This is the barrel of a sealed fan motor. It holds the stator, centres both end covers and, together with them, sheds the motor's 21 W into 40 C air. Depths run from its front rim, angles about the axis.

- Front cover: 104 mm spigot, 7 mm deep, with an O-ring. Six M4 screws on a 111 mm circle, from 0° every 60°, enter 9 mm. A 3 × 10 mm spring pin at 150° on that circle stands 2.5 mm proud.
- Stator: 105.1 mm across, from depth 11.5 to 33.5, inserted from the rear. It must hold 1.1 N m at 80 C. Its tongue, 24 mm wide and 1.3 mm proud, is centred at 77° and must fit one way only.
- Rear cover: 112 mm spigot, 6 mm deep, with an O-ring; rim at depth 44.5. Three M3 screws draw it to the front cover through the stator. Its own tongue enters the bay of the stator's tongue, down to depth 34.5.
- The rotor runs with a 0.5 mm air gap, so all three fits share one axis.
- Body at most 126 mm across, to clear the heads of the M6 mounting screws on a 138 mm circle.
- 20,000 a year.

Heat and three concentric fits settle this part. Die-cast A380 conducts well, and 20,000 a year carries the dies. Both ends are open, and the bores grow from 104 to 105 to 112 mm toward the rear, so they are turned in one setting from that side.

Twelve ribs, 6 mm wide at their rear ends, carry the stator and lead its heat to the wall. The M4 threads, tapped 11 mm deep, run through the front ring into six of them. The 105 mm seat grips the 105.1 mm core by 0.10 mm. At 80 C aluminium outgrows steel by about 0.06 mm, so 0.04 mm of grip remains.

One rib stands 4° aside. That opens a single bay wide enough for the tongue. Both mouths have a 20° lead so that the O-rings slide in uncut. The wall is 2.4 mm at the rear bore and thickens forward with the core's draft. The front ring is cored out between the screw holes, and eleven small blocks stand round its outside.

The part in build123d (millimetres):

```python
"""Cup. z runs rearward with the front rim at z = 4.5, so a depth is z - 4.5; angles run from +x toward +y, clockwise as seen from the front."""

import functools
import math
from build123d import *

SCREWS = 6
SCREW_R = 55.5
SCREW_D = 4
SCREW_PITCH = 0.7
SCREW_TAP = 11
SCREW_DRILL = 14
MOUTH_STOCK = 0.3
OUTER_DRAFT, CORE_DRAFT, BOSS_DRAFT = 0.7, 1.3, 3
WALL, CAST_ROUND, LEAD_IN = 2.5, 0.8, 0.5
COVER_D = 126
RIM_T = 4.5
CUP_D, SEAM_Z, SEAM_BREAK = 117.8, 49, 0.2
TABS, TAB_W, TAB_D, TAB_Z, TAB_FOOT_Z = 11, 9.7, 123.6, 11, 14
MOUTH_Z, CUP_END_Z = RIM_T - MOUTH_STOCK, SEAM_Z + MOUTH_STOCK
FRONT_BORE, FRONT_RING_Z, REAR_BORE, REAR_BORE_Z = 104, 12, 112, 42.5  # H7, unbroken all round for the O-rings
RIBS, RIB_W, RIB_END_Z, RIB_ROOT = 12, 6, 41, 1  # they carry the stator, and every second one a screw
KEY_RIB = 3
KEY_SHIFT = 4
RIB_ANGLES = [k * 360 / RIBS + KEY_SHIFT * (k == KEY_RIB) for k in range(RIBS)]
BORE_RELIEF, BORE_RELIEF_L = 0.2, 1  # clears the first sheet's edge
DOWEL_ANGLE = 150
DOWEL_D = 3
DOWEL_L = 10
DOWEL_PROUD = 2.5
RIM_CORE_W, RIM_CORE_DEPTH, RIM_LAND = 3, 5.3, 6  # the slots in the front ring end in rounds centred 6 degrees from each hole
CORD_LEAD_L, CORD_LEAD = 1.2, 0.45  # 20 degrees at the mouths of the cup
BACK_Z = 58
STACK_Z = 16
STATOR_OD = 105
BASE = (Align.CENTER, Align.CENTER, Align.MIN)


def tan(degrees):
    return math.tan(math.radians(degrees))


def polar(r, degrees):
    return r * math.cos(math.radians(degrees)), r * math.sin(math.radians(degrees))


def turned(*points, rounds=None):
    """A solid of revolution about z from (radius, z) corners; rounds gives the radius at some of them, by index."""
    with BuildPart() as solid:
        with BuildSketch(Plane.XZ) as section:
            with BuildLine():
                Polyline(*points, close=True)
            make_face()
            for k, radius in (rounds or {}).items():
                fillet(section.vertices().sort_by_distance((*points[k], 0))[0], radius)
        revolve(axis=Axis.Z)
    return solid.part


def cup_radius(z):
    return CUP_D / 2 - (z - RIM_T) * tan(OUTER_DRAFT)


def rib_width(z):
    return RIB_W + 2 * (RIB_END_Z - z) * tan(CORE_DRAFT)


def cup_room():
    """What the die's rear core fills: the room inside the wall, less the twelve ribs."""
    deep, high = CUP_END_Z - FRONT_RING_Z, RIB_END_Z - FRONT_RING_Z
    wall, crest = REAR_BORE / 2 - MOUTH_STOCK, STATOR_OD / 2 - MOUTH_STOCK - high * tan(CORE_DRAFT)
    with BuildPart() as room:
        with Locations((0, 0, FRONT_RING_Z)):
            Cone(wall - deep * tan(CORE_DRAFT), wall, deep, align=BASE)
        with BuildSketch(Plane.XY.offset(FRONT_RING_Z)):
            with Locations(*[Rot(0, 0, a) * Pos(crest, 0) for a in RIB_ANGLES]):
                RectangleRounded(RIB_W + WALL, rib_width(FRONT_RING_Z), 1.2, align=(Align.MIN, Align.CENTER))
        extrude(amount=high, taper=CORE_DRAFT, mode=Mode.SUBTRACT)
        fillet([e for e in room.edges() if abs(abs((e @ 0).Z - (e @ 1).Z) - high) < 0.1 and math.hypot((e @ 0.5).X, (e @ 0.5).Y) > wall - 1], RIB_ROOT)
    return room.part


def cup_tabs():
    mouth = MOUTH_Z
    with BuildPart() as tabs:
        with BuildSketch(Plane.XY.offset(mouth)):
            with PolarLocations(CUP_D / 2, TABS):
                Rectangle(TAB_W, TAB_W + 0.4)
        extrude(amount=TAB_FOOT_Z, taper=2)
        add(turned((CUP_D / 2 - 1, mouth), (TAB_D / 2, mouth), (TAB_D / 2 - (TAB_Z - mouth) * tan(2), TAB_Z), (cup_radius(TAB_FOOT_Z) - 1, TAB_FOOT_Z + 1)), mode=Mode.INTERSECT)
    return tabs.part


@functools.cache
def cup_casting():
    mouth = FRONT_BORE / 2 - MOUTH_STOCK
    with BuildPart() as cup:
        add(turned((0, MOUTH_Z), (cup_radius(MOUTH_Z), MOUTH_Z), (cup_radius(CUP_END_Z), CUP_END_Z), (0, CUP_END_Z)))
        add(cup_tabs())
        add(cup_room(), mode=Mode.SUBTRACT)
        with Locations((0, 0, MOUTH_Z)):
            Cone(mouth, mouth - (FRONT_RING_Z - MOUTH_Z) * tan(BOSS_DRAFT), FRONT_RING_Z - MOUTH_Z, align=BASE, mode=Mode.SUBTRACT)
        # Cored slots in the front ring, and leads for the screws' holes
        lands = sorted([DOWEL_ANGLE, *(k * 360 / SCREWS for k in range(SCREWS + 1))])
        with BuildSketch(Plane.XY.offset(MOUTH_Z)):
            for start, end in zip(lands, lands[1:]):
                SlotArc(Edge.make_circle(SCREW_R, start_angle=start + RIM_LAND, end_angle=end - RIM_LAND), RIM_CORE_W)
            with PolarLocations(SCREW_R, SCREWS):
                Circle(RIM_CORE_W / 2)
        extrude(amount=RIM_CORE_DEPTH, taper=BOSS_DRAFT + 1, mode=Mode.SUBTRACT)
        fillet(cup.edges(Select.LAST).group_by(Axis.Z)[-1], CAST_ROUND)
    return cup.part


front, seat, rear, edge = FRONT_BORE / 2, STATOR_OD / 2, REAR_BORE / 2, cup_radius(SEAM_Z)
with BuildPart() as cup:
    add(cup_casting())
    # Both rims; the three bores, which are turned in one setting
    add(turned(
        (0, 0), (COVER_D, 0), (COVER_D, RIM_T), (front + CORD_LEAD, RIM_T), (front, RIM_T + CORD_LEAD_L), (front, STACK_Z),
        (seat + BORE_RELIEF, STACK_Z), (seat + BORE_RELIEF, STACK_Z + BORE_RELIEF_L / 2), (seat, STACK_Z + BORE_RELIEF_L), (seat, RIB_END_Z - 2 * LEAD_IN),
        (seat + LEAD_IN, RIB_END_Z), (seat + LEAD_IN, REAR_BORE_Z), (rear, REAR_BORE_Z), (rear, SEAM_Z - CORD_LEAD_L), (rear + CORD_LEAD, SEAM_Z),
        (edge - SEAM_BREAK, SEAM_Z), (edge + SEAM_BREAK, SEAM_Z - 2 * SEAM_BREAK), (COVER_D, BACK_Z), (0, BACK_Z)), mode=Mode.SUBTRACT)
    with Locations((0, 0, RIM_T)), PolarLocations(SCREW_R, SCREWS):
        Cylinder(SCREW_D / 2, SCREW_TAP, align=BASE, mode=Mode.SUBTRACT)
        Cylinder((SCREW_D - SCREW_PITCH) / 2, SCREW_DRILL, align=BASE, mode=Mode.SUBTRACT)
    with Locations((*polar(SCREW_R, DOWEL_ANGLE), RIM_T)):
        Cylinder(DOWEL_D / 2, DOWEL_L - DOWEL_PROUD, align=BASE, mode=Mode.SUBTRACT)

result = cup.part
```
